Our plate chamber is held at up to 40 °C in a room that may be at 15 °C, and its lid loses heat. By 5 W/m²K x 25 K, each 100 cm² of bare lid gives off 1.25 W. Design an insulating piece for the free patch at the lid's right front.

x runs from the instrument's left side, y back, z up from the bench. The lid's flat top is at z=161 and ends at x=414 on the right and y=12 in front. A light seal borders the patch at x=318 on the left and at y=122 behind, up to x=373. A screw head 5.7 mm across stands at (385,30) and must stay free.

The pipettor's frame lies above, its underside at z=166. It rests on two pins, and nothing else may hold it up. It is tilted away for service. The piece bears no load. 150 a year.

The patch needs a light layer that insulates and can't disturb the frame above. A pad laser-cut from self-adhesive foam does this without tooling or screws.

It is 4 mm thick in a gap of 5 mm, so 1 mm stays free under the pipettor's frame. A pad thicker than the gap would press on the frame and could lift it off its pins.

The pad measures 84 x 76 mm. It keeps 6 mm from the light seal on two sides and 6 mm from the lid's right edge, so it can be stuck on by eye without overlapping the seal. Its front edge is at y=40, about 7 mm behind the screw head, which can be undone with the pad in place.

The gain is small: bare, this area loses 0.8 W (0.0064 m² x 5 W/m²K x 25 K), and the foam saves only part of that.

CAD program (FreeCAD, mm):

```python
"""Lid foam."""

import FreeCAD as App
import Part
from FreeCAD import Vector

LID_Z = 161

foam = Part.makeBox(408 - 324, 116 - 40, 4, Vector(324, 40, LID_Z))
corners = [e for e in foam.Edges if e.BoundBox.ZLength > 1]
foam = foam.makeFillet(2, corners)

result = foam
Part.show(result)
```
